Laboratories spin samples in single-use 50 ml conical tubes. Heights are from the outside of the tip.

1. Standard envelope: at most 29.3 mm across under the thread, 15 mm cone. The cap's ceiling lands on the rim at 113.6 mm.
2. Cap: round thread 31.2 mm across, pitch 2 mm, two starts, engaged over the top 7 mm. Its sealing plug is 27.9 mm across, reaches 6 mm into the mouth and wants 0.4 mm of squeeze. Its skirt ends at 102 mm.
3. A rubber seat carries the cone, from 4 mm across at the tip to 28 mm at 14.5 mm up. A steel bore of 30.4 mm surrounds the barrel.
4. At 4,100 rpm, liquid of 1.2 g/ml presses with 2.6 MPa at the tip and 2.1 MPa at the top of the cone.
5. Contents must be visible and readable in 5 ml steps to 50 ml, below the cap.
6. 8,000 a year.

Medical polypropylene suits samples and is clear enough to read through. Injection moulding forms the tube in one shot, gated at the tip.

Pressure decides the wall. It is 1.5 mm at the bottom and thins to about 0.9 mm under the neck, where little liquid stands above. At the foot of the barrel the hoop stress is 19 MPa (2.1 × 13.65 / 1.5). That is high for this plastic and must be spin tested; the steel bore backs the wall after 0.8 mm of swelling.

The barrel grows from 28.8 to 29.3 mm outside, and the bore widens upward too, so the core draws out. The mouth is 27.5 mm where the plug seals, flaring to 28.1 mm at the rim to guide it in. Ten marks, 0.4 mm wide and 0.12 mm deep, run over 40° of the barrel. Their heights follow the volume of the cone and the tapered bore.

The part in OpenSCAD (millimetres):

```openscad
// Tube.

$fn = 144;

TUBE_D = 29.3;
TUBE_L = 115;
TUBE_ML = 50;
TUBE_LOW_D = 28.8;
CONE_H = 15;
TIP_D = 4;
TUBE_T = 1.5;  // the wall at the bottom, where the liquid presses with over 20 bar
MOUTH_D = 27.5;  // the plug's seat, and the lead-in above it
FLARE_D = 28.1;
FLARE_H = 4;
THREAD_D = 31.2;
NECK_H = 7;
MARK_ML = 5;
MARK_W = 0.4;
MARK_DEEP = 0.12;
MARK_ARC = 40;
BLEND_R = 0.35;
CAP_T = 1.4;
TUBE_H = TUBE_L - CAP_T;
NECK_Z = TUBE_H - NECK_H;
TUBE_INSIDE = [
    [(TIP_D - TUBE_T) / 2, TUBE_T],
    [TUBE_LOW_D / 2 - TUBE_T, CONE_H + TUBE_T / 3],
    [MOUTH_D / 2, TUBE_H - FLARE_H]
];

WALL = [
    [0, 0], [TIP_D / 2, 0], [TUBE_LOW_D / 2, CONE_H], [TUBE_D / 2, NECK_Z], [THREAD_D / 2, NECK_Z],
    [THREAD_D / 2, TUBE_H], [FLARE_D / 2, TUBE_H],
    TUBE_INSIDE[2], TUBE_INSIDE[1], TUBE_INSIDE[0], [0, TUBE_T]
];

// Radius and height of the mark for so much liquid: it fills the cone, then the tapered body.
function graduation(ml) =
    let (
        r0 = TUBE_INSIDE[0][0], z0 = TUBE_INSIDE[0][1],
        r1 = TUBE_INSIDE[1][0], z1 = TUBE_INSIDE[1][1],
        r2 = TUBE_INSIDE[2][0], z2 = TUBE_INSIDE[2][1],
        cone = PI * (z1 - z0) * (r0 * r0 + r0 * r1 + r1 * r1) / 3,
        slope = (r2 - r1) / (z2 - z1),
        z = z1 + (pow(pow(r1, 3) + 3 * slope * (1000 * ml - cone) / PI, 1 / 3) - r1) / slope
    )
    [(TUBE_LOW_D + (TUBE_D - TUBE_LOW_D) * (z - CONE_H) / (NECK_Z - CONE_H)) / 2, z];

// Arc of radius r that blends the corner p between its neighbours a and b.
function blend(a, p, b, r) =
    let (
        u = (a - p) / norm(a - p),
        v = (b - p) / norm(b - p),
        half = acos(u * v) / 2,
        centre = p + (u + v) / norm(u + v) * r / sin(half),
        first = p + u * r / tan(half) - centre,
        start = atan2(first[1], first[0]),
        sweep = sign(cross(v, u)) * (180 - 2 * half),
        steps = ceil(abs(sweep) / 15)
    )
    [for (i = [0:steps]) centre + r * [cos(start + sweep * i / steps), sin(start + sweep * i / steps)]];

module wall() {
    n = len(WALL);
    polygon([
        for (i = [0:n - 1])
            for (q = WALL[i][0] >= TUBE_T
                    ? blend(WALL[(i + n - 1) % n], WALL[i], WALL[(i + 1) % n], BLEND_R)
                    : [WALL[i]])
                q
    ]);
}

module marks() {
    rotate([0, 0, -MARK_ARC / 2])
        for (ml = [MARK_ML:MARK_ML:TUBE_ML])
            rotate_extrude(angle = MARK_ARC)
                translate(graduation(ml))
                    square([2 * MARK_DEEP, MARK_W], center = true);
}

difference() {
    rotate_extrude() wall();
    marks();
}
```
